Design the watertight lower frame of a robotic mower, 10,000 a year, hosed and knocked outdoors; millimetres from the ground under the rear axle's middle, nose toward −y. A lid closes it at z 170 on a 4 mm sponge cord; wheel drives (8 N m peak) enter 58 bores at x ±174, y 0, z 125, with four screws on a 74 circle; caster spindles (135 N at a kerb) run at x ±145, y −356 in 22 × 7 bearings starting at z 113 and 163; a contact holder hangs at x ±44, y −376 and −346, and a carrying handle at x ±72, y 92 and 132. The cutter passes an 88 hole at y −182, its boot clamped at z 118 on a 126 circle, its 270 shield rising to z 90; 7.85 rods stand at x ±46, y −136, a 5 mm screw journal at y −126, and a lift tower at x ±87, y −190 and −100, z 113; the battery, 72 × 116 × 60, lies at y 22. Its strap screws down at x ±47, y −20 and 62, and the main board's holder at x ±108, y 100, all at z 87; field sensors at z 109 take screws at x ±10 and ±62, y −318, and at x ±26, y 132.5, and the cutting-height sensor at x ±17, y −244, z 133. The charging leads pass an M12 gland in the front wall at x −45, z 124, and the long leads run forward along both sides.

One moulding has to hold axle, casters and cutter in line and stay dry, so I use glass-filled PP with 3 mm walls: stiff enough, indifferent to water, and cheap at this volume.

The floor has two levels. Ahead it lies at z 96, more than 5 mm over the raised shield; behind y −42 it drops to z 70, so the battery sits low. A recess round the cutter hole takes the boot.

The cord lies in a groove 5.4 wide and 2.8 deep outside the wall, which squeezes it by 30 %. All 14 lid screws stand outside it, so their holes can't leak inward. Twelve stand in gusseted ears that carry the cord's push into the wall, and two in the casters' boxes.

The casters stand outside the seal too, in ribbed boxes open below. Their bearing seats are bored after moulding, because a moulded bore would not hold the fit. The drive pads need slides, since they face sideways to the mould's pull.

The part in build123d (millimetres):

```python
"""Tub."""

import math
from functools import cache
from build123d import *

WALL = 3
CORNER, ROOT = WALL / 2, WALL / 4  # inside radius between walls, and at the roots of ribs


def cut(*solids):
    add(list(solids), mode=Mode.SUBTRACT)


def slope(degrees):
    return math.tan(math.radians(degrees))


def polar(radius, count, start=0):
    return [(radius * math.cos(a), radius * math.sin(a)) for a in (math.radians(start + 360 * k / count) for k in range(count))]


def both(points):
    """The points, and their mirror images on the other side."""
    return [(side * p[0], *p[1:]) for p in points for side in (1, -1)]


def section(*points):
    """A sketch of (radius, z) to revolve about Z."""
    return Face(Wire.make_polygon([(r, 0, z) for r, z in points]))


def turned(*points):
    return Solid.revolve(section(*points), 360, Axis.Z)


def peg(d, z0, z1, draft=0.6, at=(0, 0)):
    """A boss or core pin: diameter d at z0, narrowing toward z1 by the draft (widening, if that is negative)."""
    return Pos(*at[:2]) * turned((0, z0), (d / 2, z0), (d / 2 - abs(z1 - z0) * slope(draft), z1), (0, z1))


def rod(d, z0, z1, at=(0, 0)):
    return peg(d, z0, z1, 0, at)


def outline(corners, radius=0, grow=0, z=0):
    """A sketch: the polygon (anticlockwise) with rounded corners, grown outward."""
    runs = []
    for a, b, c in zip([corners[-1], *corners], corners, [*corners[1:], corners[0]]):
        a, b, c = (Vector(*p, z) for p in (a, b, c))
        u, v = (b - a).normalized(), (c - b).normalized()
        turn = math.atan2(u.cross(v).Z, u.dot(v))
        m, n = Vector(u.Y, -u.X), Vector(v.Y, -v.X)
        tip = b + (m + n) * (grow / (1 + m.dot(n)))
        r = max(radius + math.copysign(1, turn) * grow, 0.3) if radius else 0
        reach = r * abs(math.tan(turn / 2))
        runs.append((tip - u * reach, tip + (v - u).normalized() * (r / math.cos(turn / 2) - r), tip + v * reach))
    edges = []
    for run, following in zip(runs, [*runs[1:], runs[0]]):
        edges += ([Edge.make_three_point_arc(*run)] if radius else []) + [Edge.make_line(run[2], following[0])]
    return Face(Wire(edges))


def slab(corners, z0, z1, draft=1, radius=0, grow=0):
    """The outline at z0, extruded to z1 and narrowing by the draft."""
    return Solid.make_loft([outline(corners, radius, g, z).outer_wire() for g, z in ((grow, z0), (grow - abs(z1 - z0) * slope(draft), z1))], ruled=True)


def rect(x0, x1, y0, y1):
    (x0, x1), (y0, y1) = sorted((x0, x1)), sorted((y0, y1))
    return [(x0, y0), (x1, y0), (x1, y1), (x0, y1)]


def brick(x0, x1, y0, y1, z0, z1, draft=0, radius=0):
    return slab(rect(x0, x1, y0, y1), z0, z1, draft, radius)


def web(a, b, thickness, z0, z1, draft=0.6):
    """A rib from a to b, of that thickness at z0."""
    place = Pos(*a) * Rot(0, 0, math.degrees(math.atan2(b[1] - a[1], b[0] - a[0])))
    return place * brick(0, math.dist(a, b), -thickness / 2, thickness / 2, z0, z1, draft)


def across(points, x0=-400, x1=400):
    """A side view of (y, z), extruded along X."""
    return Solid.extrude(Face(Wire.make_polygon([(x0, y, z) for y, z in points])), (x1 - x0, 0, 0))


def along_x(y, z):
    """A place whose Z runs along X."""
    return Pos(0, y, z) * Rot(0, 90, 0)


def mirrored(solid):
    return solid.mirror(Plane.YZ)


def creases(shape, inside=True):
    """The edges at which two faces meet in a sharp inside (or outside) corner."""
    sides = {}
    for face in shape.faces():
        for edge in face.edges():
            sides.setdefault(edge, []).append(face)
    turn = lambda edge, a, b: a.normal_at(edge @ 0.5).cross(b.normal_at(edge @ 0.5)).dot(edge % 0.5)
    return ShapeList(edge for edge, faces in sides.items() if len(faces) == 2 and turn(edge, *faces) * (-1 if inside else 1) > 0.3)


def level(edges, *heights):
    """Those of the edges that lie at one of these heights."""
    return ShapeList(e for e in edges if any(all(abs((e @ t).Z - z) < 0.01 for t in (0, 0.5, 1)) for z in heights))


def bent(body, inset, rim):
    """The body with its corners rounded, all but those at the height of its rim, so that the wall between two insets stays even."""
    body = body.fillet(CORNER + inset, creases(body))
    return body.fillet(CORNER + WALL - inset, [e for e in creases(body, False) if not level([e], rim)])


BOSS = {2.9: (6.2, 2.3, 3.2), 3.5: (7.4, 2.8, 3.9), 4.2: (9, 3.4, 4.6)}  # screw: its boss, pilot hole and clearance hole


def boss(at, screw, root, tip):
    """A screw boss, without its hole."""
    return peg(BOSS[screw][0], tip, root, -0.6, at)


def pilot(at, screw, mouth, floor):
    """Its hole, with a lead-in."""
    r, way = BOSS[screw][1] / 2, math.copysign(1, floor - mouth)
    return Pos(*at[:2]) * turned((0, mouth - way), (r + 0.4, mouth - way), (r + 0.4, mouth), (r + 0.04, mouth + 0.5 * way), (r + 0.04 - abs(floor - mouth) * slope(0.55), floor), (0, floor))


AXLE_Z = 125
WHEELBASE = 326
TRAIL = 30
CASTER_X = 145
SWIVEL_Y = -WHEELBASE - TRAIL
CUTTER_Y = -182
TUB_X, TUB_TAIL, TUB_NOSE, TUB_RADIUS, TUB_DRAFT = 160, 150, -395, 22, 1.5
TUB_PLAN = [(78, TUB_NOSE), (78, -305), (TUB_X, -255), (TUB_X, TUB_TAIL), (-TUB_X, TUB_TAIL), (-TUB_X, -255), (-78, -305), (-78, TUB_NOSE)]
JOINT_Z, FLOOR_Z, WELL_Z, STEP_Y, FLANGE = 170, 96, 70, -42, 8
CORD_LINE = 2.4
GROOVE = (5.4, 2.8)
LID_EARS = [(TUB_X, 54, 0), (TUB_X, -75, 0), (TUB_X, -195, 0), (120, TUB_TAIL, 90), (42, TUB_TAIL, 90), (40, TUB_NOSE, -90), (111.5, -284.6, -58.6)]
EAR_PLACES = [Pos(side * x, y) * Rot(0, 0, 90 + side * (way - 90)) for x, y, way in LID_EARS for side in (1, -1)]
EAR_REACH, EAR_GUSSET, EAR_T = 11, 7.6, 3.5
EAR = [(3, -15), (EAR_REACH + 6, -10), (EAR_REACH + 6, 10), (3, 15)]
FLANGE_T, FLANGE_ROOT, FLANGE_ROUND, GROOVE_ROUND, OUTRIGGER_ROOT = 5.2, 2, 2.5, 0.5, 1.25
LID_SCREWS = [tuple((place * Pos(EAR_REACH, 0)).position)[:2] for place in EAR_PLACES]
GRIP_X, GRIP_Y, HANDLE_SCREWS = 58, 121, both([(72, 92), (72, 132)])  # room for the fingers ahead of the handle
ROOF_Z, RECESS_R, OPENING_R, RING_SCREW_R = 118, 71, 44, 63  # the recess that the boot hangs in
RING_SCREWS = polar(RING_SCREW_R, 6)
RODS, ROD_D, SEAT_TOP = both([(46, CUTTER_Y + 46)]), 7.85, 131.5
SCREW_AT = (0, CUTTER_Y + 56)
TOWER_SCREWS, TOWER_FOOT = both([(87, -190), (87, -100)]), 113
BATTERY_SIZE, BATTERY_Y = (72, 116, 60), 22
STRAP_SCREWS, FEET_Z = both([(47, -20), (47, 62)]), 87
HOLDER_SCREWS = both([(108, 100)])
SENSOR_HOLES, SENSOR_Z = both([(26, 0)]), 109
SENSORS = [Pos(36, -318, SENSOR_Z) * Rot(0, 0, 180), Pos(-36, -318, SENSOR_Z), Pos(0, 132.5, SENSOR_Z)]  # right and left in the nose, their coils 104 apart, and one in the tail
CONTACT_SCREWS, GLAND_AT, GLAND_HOLE = both([(44, -376), (44, -346)]), (-45, 124), 12.2  # M12
ON_GLAND = Pos(GLAND_AT[0], TUB_NOSE + (JOINT_Z - GLAND_AT[1]) * slope(TUB_DRAFT), GLAND_AT[1]) * Rot(90 + TUB_DRAFT, 0, 0)  # in the front wall
PAD_X, PAD_BORE, PAD_SCREWS = 174, 58, polar(37, 4, 45)
SOCKET_Z, SOCKET_LIP = 113, 108.8  # the lower bearing, and the lip that keeps dirt from it
OUTRIGGER, STAY_Z = [(60, -381), (169, -378), (169, -350), (151, -240), (60, -290)], SOCKET_Z + 5
CASTER_BEARING = (8, 22, 7)
HALL_HOLES = both([(17, 0)])
HOME_AT, HOME_Z = (0, CUTTER_Y - 62), 133  # a magnet on the motor cup comes down over this sensor, from which the cutting height is counted
HOME_BOARD = Pos(*HOME_AT, HOME_Z) * Rot(0, 0, 180)
BOOT_GAP = 1.6
COLLAR_D = 6.2
COMB_Y, COMB_Z = -110, 116  # a comb on each side holds the long leads: x and width of each slot
LANES = {"blade motor": (126, 5), "right field": (134, 4), "charge": (-124, 5.8), "left field": (-132, 4)}


def moved(points, to):
    return [(x + to[0], y + to[1]) for x, y in points]


def holes_of(board, holes):
    return [tuple((board * Pos(*p)).position)[:2] for p in holes]


def gussets(root, tip):
    """Triangular ribs from an ear, at height root, into the wall at height tip."""
    way = math.copysign(1, tip - root)
    side = Solid.extrude(Face(Wire.make_polygon([(x, -20, z) for x, z in ((-3, root - way), (EAR_REACH + 4.5, root - way), (-3, tip))])), (0, 40, 0))
    return [side & web((-4, y), (EAR_REACH + 6, y), 2.2, root - way, tip + way) for y in (EAR_GUSSET, -EAR_GUSSET)]


@cache
def tub_body(inset):
    """The tub's outside, or with an inset the room in it."""
    body = slab(TUB_PLAN, JOINT_Z + inset, WELL_Z + inset, TUB_DRAFT, TUB_RADIUS, inset * (slope(TUB_DRAFT) - 1))
    step = across([(-500, 0), (STEP_Y + inset + 3, 0), (STEP_Y + inset - 1, FLOOR_Z + inset), (-500, FLOOR_Z + inset)])
    fingers = brick(-GRIP_X - inset, GRIP_X + inset, GRIP_Y - inset, 200, WELL_Z - 1, FLOOR_Z + inset, 1.5, 8 + inset)
    return bent(body.cut(step, fingers, peg(2 * (RECESS_R + inset) + 1, FLOOR_Z - 5, ROOF_Z + inset, 1.5, (0, CUTTER_Y))), inset, JOINT_Z + inset)


def seal_groove():
    width, depth = GROOVE
    ring = slab(TUB_PLAN, JOINT_Z - depth, JOINT_Z + 1, -1, TUB_RADIUS, CORD_LINE + width / 2).cut(slab(TUB_PLAN, JOINT_Z - depth, JOINT_Z + 1, 1, TUB_RADIUS, CORD_LINE - width / 2))
    return ring.fillet(GROOVE_ROUND, level(ring.edges(), JOINT_Z - depth))


GRIP, LEAD_IN = 0.04, 0.5  # a bearing's seat is bored so much tighter, a side


def caster_bore():
    """Seats for two 608 bearings, with a shoulder above the lower and under the upper one."""
    r, width = CASTER_BEARING[1] / 2, CASTER_BEARING[2]
    return turned((0, SOCKET_LIP - 1), (r + 0.4, SOCKET_LIP - 1), (r + 0.3, SOCKET_Z), (r - GRIP, SOCKET_Z + LEAD_IN), (r - GRIP, SOCKET_Z + width), (9.5, SOCKET_Z + width),
                  (9.95, JOINT_Z - width), (r - GRIP, JOINT_Z - width), (r - GRIP, JOINT_Z - LEAD_IN), (r + 0.4, JOINT_Z), (r + 0.4, JOINT_Z + 1), (0, JOINT_Z + 1))


def motor_pad():
    """The seat for a wheel drive on the right wall, and its bores."""
    ring = peg(PAD_BORE + 8.2, PAD_X, TUB_X - 3, -0.6).fuse(*(boss(p, 4.2, TUB_X - 3, PAD_X) for p in PAD_SCREWS))
    r = PAD_BORE / 2
    bore = turned((0, TUB_X - 8), (r - 0.1, TUB_X - 8), (r + 0.1, PAD_X - 1.5), (r + 2.6, PAD_X - 1.5), (r + 2.6, PAD_X + 1), (0, PAD_X + 1))
    place = along_x(0, AXLE_Z)
    return place * ring, [place * s for s in (bore, *(pilot(p, 4.2, PAD_X, PAD_X - 14) for p in PAD_SCREWS))]


def outrigger():
    """The right caster's socket in its box, which is open below."""
    box = slab(OUTRIGGER, JOINT_Z, JOINT_Z - 28, 1, 10).cut(slab(OUTRIGGER, JOINT_Z - WALL, JOINT_Z - 29, -0.6, 10, -3.3))
    box = box.fuse(peg(28.6, JOINT_Z, SOCKET_LIP, 0.55, (CASTER_X, SWIVEL_Y)))
    return box.fillet(FLANGE_ROOT, creases(box))


def socket_hole(at, d, mouth, floor):
    """A plain seat with a lead-in."""
    r, way = d / 2, math.copysign(1, floor - mouth)
    return Pos(*at[:2]) * turned((0, mouth - way), (r + 0.4, mouth - way), (r + 0.4, mouth), (r, mouth + 0.5 * way), (r, floor), (0, floor))


SCREW_FOOT = 5
drilled = True

floor, well, roof = FLOOR_Z + WALL, WELL_Z + WALL, ROOF_Z + WALL
socket, (pad, pad_bores), box = (CASTER_X, SWIVEL_Y), motor_pad(), outrigger()
sensors, ring = [p for board in SENSORS for p in holes_of(board, SENSOR_HOLES)], moved(RING_SCREWS, (0, CUTTER_Y))
lid_bosses = [place * boss((EAR_REACH, 0), 4.2, JOINT_Z - 1, JOINT_Z - 14) for place in EAR_PLACES]
ears = EAR_PLACES[:-2]  # the last two screws stand in the outriggers
roots = lambda part: [e for e in creases(part) if not level([e], STAY_Z)]
with BuildPart() as tub:
    add(tub_body(0))
    add(Solid.make_loft([outline(TUB_PLAN, TUB_RADIUS, grow, JOINT_Z - drop).outer_wire() for grow, drop in ((FLANGE, 0), (FLANGE - 0.1, FLANGE_T), (-1, FLANGE_T + 0.6))], ruled=True))
    fillet(creases(tub.part), FLANGE_ROOT)
    fillet(level(creases(tub.part, False), JOINT_Z - FLANGE_T), FLANGE_ROUND)
    # Ears, caster outriggers and motor pads, outside the seal
    add([box, mirrored(box), *lid_bosses[-2:]])
    fillet(creases(tub.part), OUTRIGGER_ROOT)
    add([place * slab(EAR, JOINT_Z, JOINT_Z - EAR_T, 1, 3) for place in ears])
    fillet(creases(tub.part), CORNER)
    stays = [web(socket, end, 3, JOINT_Z - 1, STAY_Z) for end in ((72, SWIVEL_Y), (88, -290), (138, -262))]
    add([*stays, *map(mirrored, stays), pad, mirrored(pad)])
    fillet(roots(tub.part), ROOT)
    cut(tub_body(WALL))
    # Floor ribs, the battery's stops and the combs
    ribs = [web((x, -262), (x, STEP_Y - 6), 2.2, floor - 1, floor + 10) for x in (112, -112)] + [web((x, STEP_Y + 1), (x, y), 2.2, well - 1, well + 8) for x, y in both([(132, TUB_TAIL - 4), (72, 92)])]
    ribs += [web((-x, y), (x, y), 2.2, floor - 1, floor + 10) for x, y in ((96, -280), (TUB_X - 3.5, -70))]
    ribs += [web((-30, BATTERY_Y + BATTERY_SIZE[1] / 2 + 1.5), (30, BATTERY_Y + BATTERY_SIZE[1] / 2 + 1.5), 2.4, well - 1, well + 12)]
    ribs += [web((x, STEP_Y + 1), (x, BATTERY_Y - BATTERY_SIZE[1] / 2 - 0.3), 2.4, well - 1, FLOOR_Z - 3) for x in (20, -20)]
    comb = web((118, COMB_Y), (TUB_X - 3.5, COMB_Y), 2.6, floor - 1, COMB_Z + 6)
    add([*ribs, comb, mirrored(comb)])
    fillet(roots(tub.part), ROOT)
    # Bosses
    standing = [(TOWER_SCREWS, 4.2, floor, TOWER_FOOT), (STRAP_SCREWS + HOLDER_SCREWS, 4.2, well, FEET_Z), (sensors, 2.9, floor, SENSOR_Z), (holes_of(HOME_BOARD, HALL_HOLES), 2.9, roof, HOME_Z)]
    blind = [(p, FLOOR_Z) for p in CONTACT_SCREWS] + [(p, WELL_Z) for p in HANDLE_SCREWS]
    bosses = [boss(p, screw, root - 1, tip) for points, screw, root, tip in standing for p in points] + [boss(p, 3.5, roof - 1, roof + 10) for p in ring]
    bosses += [boss(p, 4.2, z + WALL - 1, z + WALL + 14) for p, z in blind]
    add([*bosses, *(peg(ROD_D + 5.5, SEAT_TOP, roof - 1, -0.6, p) for p in RODS), peg(11, SEAT_TOP, roof - 1, -0.6, SCREW_AT)])
    # The ears' bosses and gussets, and the collars for the boot
    braces = [*gussets(JOINT_Z - 3, JOINT_Z - 28), web((-2, 0), (EAR_REACH - 3, 0), 2.2, JOINT_Z - 1, JOINT_Z - 12)]
    add([*lid_bosses[:-2], *(place * s for place in ears for s in braces), *(peg(COLLAR_D, ROOF_Z + 1, ROOF_Z - BOOT_GAP, 1, p) for p in ring)])
    # Groove, bores, holes and the combs' slots
    cut(seal_groove(), *pad_bores, *map(mirrored, pad_bores), rod(2 * OPENING_R, ROOF_Z - 1, roof + 1, (0, CUTTER_Y)),
        *(Pos(*p) * caster_bore() for p in both([socket])), *(pilot(p, 4.2, JOINT_Z, JOINT_Z - 15) for p in LID_SCREWS))
    cut(*(pilot(p, screw, tip, root) for points, screw, root, tip in standing for p in points),
        *(pilot(p, 3.5, ROOF_Z - BOOT_GAP, roof + 7.5) for p in ring), *(pilot(p, 4.2, z, z + WALL + 11.5) for p, z in blind),
        *(socket_hole(p, ROD_D - 0.08, SEAT_TOP, roof) for p in RODS), rod(SCREW_FOOT + 0.25, SEAT_TOP + 1, roof, SCREW_AT),
        *(brick(x - wide / 2, x + wide / 2, COMB_Y - 3, COMB_Y + 3, COMB_Z - 3, COMB_Z + 8, -0.6) for x, wide in LANES.values()))
    if drilled:
        cut(ON_GLAND * rod(GLAND_HOLE, -WALL - 1, 1))

result = tub.part
```
